The console closes the front of a shaker's drive bay and carries its controls. Datum: middle of its ridge; x across, y up the face, in mm.

- Face: 35.7° slope. Behind the ridge a rubber lip bears on a 46° slope and a foam mat on a level ledge 31 lower.
- Bay: the side covers, outside at x ±289, begin on a line from 96 behind and 31 below the ridge to 43 behind and 117 below. The base, 8 thick with its underside 117 below the ridge, reaches 89.5 ahead of it at x ±72 and 16.5 at x ±284.
- Side-wall tabs hold it at x ±256, y -44 and -70, 20 under the face, with 4.2 tapping screws.
- Board screws, 2.9 tapping: (-96,-99), (-33,-99), (31,-99), (92,-99), (±125,-50), (-58,-42), (70,-42).
- Switches, 9.5 high: (-120,-70), and (-11,-86), (7,-86), (7,-104), repeated at x ±64. They end 0.1 under foil keys raised 0.8.
- Foil: 282 x 109 x 0.254, lower corners cut, top at y -23. Under it, a 214 x 33 x 0.5 display film centred at y -58.5.
- 230 V rocker in the right end, 12 behind and 71 below the ridge: body 28.2 x 21.7, flange 31 x 25 x 2.2, catches for a 1.8 panel.
- Wiped with detergent or ethanol; 1,500 yearly.

Twelve screw points, ten key openings, a display and a mains switch have to sit in one sloping cover. At 1,500 a year that pays for an injection mould. The material is flame-retardant ABS, because the part holds a 230 V switch.

The mould opens square to the face, so bosses, key holes and display recess all form in the line of pull. Only the switch pocket needs a slide. The front has 2° of draft and the ends about 1°.

The wall is 3 mm. Eight bosses end 9.05 mm under the face, which puts the switches 0.1 mm below the foil's keys. Four longer ones reach the wall tabs at 20 mm. The foil lies in a recess as deep as its own thickness, so its edge isn't exposed to wiping. The film has a second step below it.

The ends are 4 mm thick. A 2.4 mm recess takes the rocker's 2.2 mm flange. Its floor is tilted by the end's 1° of draft, and the slide draws square to it. That leaves 1.56 mm of wall at both catches, 0.24 mm less than they span. With an upright floor the wall would be 1.76 mm at the upper catch and 1.36 mm at the lower. The 0.04 mm to spare at the upper one is less than a moulding's tolerance, and that catch might not spring out.

The model, in CadQuery:

```python
"""Console."""

import math
import cadquery as cq

SIDES = (-1, 1)  # left, right
TOE = (-221, 20)
SILL = (-168, 106)
NOTCH, RIDGE = (-234, 106), (-264, 137)
SLOPE, CONSOLE_X, CONSOLE_T, CONSOLE_END = 35.7, 288.5, 3, 4
NOSE_X, NOSE_Y, SHOULDER_Y, LEDGE_Y = 74, -144, -83, 61
FOIL, FOIL_T, FILTER_T = [(141, -23), (141, -112), (72, -132)], 0.254, 0.5  # 10 mil film
WINDOW, WINDOW_Y, READOUT_PITCH = (206, 25), -58.5, 64
FILTER = (WINDOW[0] + 8, WINDOW[1] + 8)  # the foil laps and seals its rim
KEY_D = 15
KEY_H = 0.8
KEY_GAP = 0.1
PLUNGER_H = 9.5
KEYS = [(k * READOUT_PITCH + x, y) for k in (-1, 0, 1) for x, y in ((-11, -86), (7, -86), (7, -104))] + [(-120, -70)]
BOARD_DEPTH = PLUNGER_H + KEY_GAP + FOIL_T - KEY_H
BOARD_SCREWS = [(-96, -99), (-33, -99), (31, -99), (92, -99), (-125, -50), (-58, -42), (70, -42), (125, -50)]
BOSS_X, BOSS_Y, BOSS_DEPTH = 256, (-44, -70), 20
ROCKER, ROCKER_X = (-252, 66), 287.2

FACE = cq.Location((0, *RIDGE), (1, 0, 0), SLOPE)
END_DRAFT = 3 / 170  # as in console_form
# square to the drafted end, so that the wall is equally thick at both of the switch's catches
END_OUT = (1, -END_DRAFT * math.sin(math.radians(SLOPE)), END_DRAFT * math.cos(math.radians(SLOPE)))
ROCKER_AT = cq.Location(cq.Plane((ROCKER_X, *ROCKER), (0, 0, 1), END_OUT))


def way(a, b):
    return (cq.Vector(b) - cq.Vector(a)).normalized()


def left(v):
    return cq.Vector(-v.y, v.x)


def shifted(path, d):
    """The polyline that runs d to the left of path."""
    normals = [left(way(a, b)) for a, b in zip(path, path[1:])]
    return [
        cq.Vector(p) + (m + n) * (d / (1 + m.dot(n)))
        for p, m, n in zip(path, normals[:1] + normals, normals + normals[-1:])
    ]


def on_line(a, b, x):
    """The point at x of the line a-b."""
    a, b = cq.Vector(a), cq.Vector(b)
    return a + (b - a) * ((x - a.x) / (b.x - a.x))


def both_sides(half):
    return [*half, *((-x, y) for x, y in reversed(half))]


def console_form(wall, end):
    """The console's outside (0, 0), or the room inside its wall and its ends."""
    ridge = cq.Vector(RIDGE) + way(NOTCH, RIDGE) * 20
    rim = [SILL, TOE, (-420, TOE[1])] if not wall else [(-150, SILL[1] - wall), (-150, 0), (-420, 0)]
    shoulder = on_line((NOSE_X, NOSE_Y), (CONSOLE_X, SHOULDER_Y), 320)
    flare = 170 * math.tan(math.radians(2))
    front = shifted(
        [(-shoulder.x, shoulder.y), (-NOSE_X, NOSE_Y), (NOSE_X, NOSE_Y), (shoulder.x, shoulder.y)],
        wall - flare,
    )
    plan = (
        cq.Sketch()
        .polygon([*front, *both_sides([(320, 90 if wall else LEDGE_Y)]), front[0]])
        .vertices("<Y")
        .fillet(45 - wall)
    )
    # the ends, with their draft
    ends = (
        cq.Workplane("XZ", origin=(0, 200, 0))
        .polyline(both_sides([(CONSOLE_X - end, 0), (CONSOLE_X - end + 3, -170)]))
        .close()
        .extrude(400)
    )
    side = (
        cq.Workplane("YZ", origin=(-300, 0, 0))
        .polyline([*shifted([ridge, NOTCH, SILL], -wall)[:2], *rim, (-420, ridge.y)])
        .close()
        .extrude(600)
    )
    return (
        cq.Workplane("XY", origin=(0, 0, -170))
        .placeSketch(plan)
        .extrude(170 - wall, taper=2)
        .intersect(ends)
        .intersect(cq.Workplane(obj=side.val().moved(FACE.inverse)))
        .faces(">Z")
        .edges()
        .fillet(1 if wall else 3)
    )


def cones(places, depth, r_bottom, r_top):
    cone = cq.Solid.makeCone(r_bottom, r_top, depth - 2)
    return (
        cq.Workplane("XY", origin=(0, 0, -depth))
        .pushPoints(places)
        .eachpoint(lambda loc: cone.moved(loc), True)
    )


def rounded_recess(x, y, radius, depth):
    return (
        cq.Workplane("XY", origin=(0, WINDOW_Y, 0))
        .rect(x, y)
        .extrude(-depth)
        .edges("|Z")
        .fillet(radius)
    )


def rocker_pocket(reach=4):
    """The recess and cut-out for the mains switch; as deep as the wall allows"""
    pocket = (
        cq.Workplane(cq.Plane((0, 0, 3), (1, 0, 0), (0, 0, -1)))
        .rect(45, 40)
        .extrude(3, taper=60)
        .union(cq.Workplane("XY", origin=(0, 0, 3)).rect(45, 40).extrude(reach - 3))
        .union(cq.Workplane("XY", origin=(0, 0, -3)).rect(28.5, 22).extrude(3))
    )
    return cq.Workplane(obj=pocket.val().moved(FACE.inverse * ROCKER_AT))


console = console_form(0, 0).cut(console_form(CONSOLE_T, CONSOLE_END))

bosses = [
    (BOARD_SCREWS, BOARD_DEPTH, 6, 2.3),
    ([(s * BOSS_X, y) for s in SIDES for y in BOSS_Y], BOSS_DEPTH, 8.5, 3.4),
]
for places, depth, d, pilot in bosses:
    console = console.union(cones(places, depth, d / 2, d / 2 + depth / 80))
    console = console.cut(cones(places, depth, pilot / 2, pilot / 2 - depth / 110))

foil_recess = (
    cq.Workplane("XY")
    .polyline(both_sides(FOIL))
    .close()
    .offset2D(0.5, "intersection")
    .extrude(-FOIL_T)
    .edges("|Z")
    .fillet(3 + 0.5)
)
key_holes = cq.Workplane("XY").pushPoints(KEYS).circle(KEY_D / 2).extrude(-CONSOLE_T)

console = (
    console.cut(foil_recess)
    .cut(rounded_recess(FILTER[0] + 1, FILTER[1] + 0.6, 2, FOIL_T + FILTER_T))
    .cut(rounded_recess(WINDOW[0] - 8, WINDOW[1] - 4, 1, CONSOLE_T))
    .cut(key_holes)
    .cut(rocker_pocket())
)

result = console
```
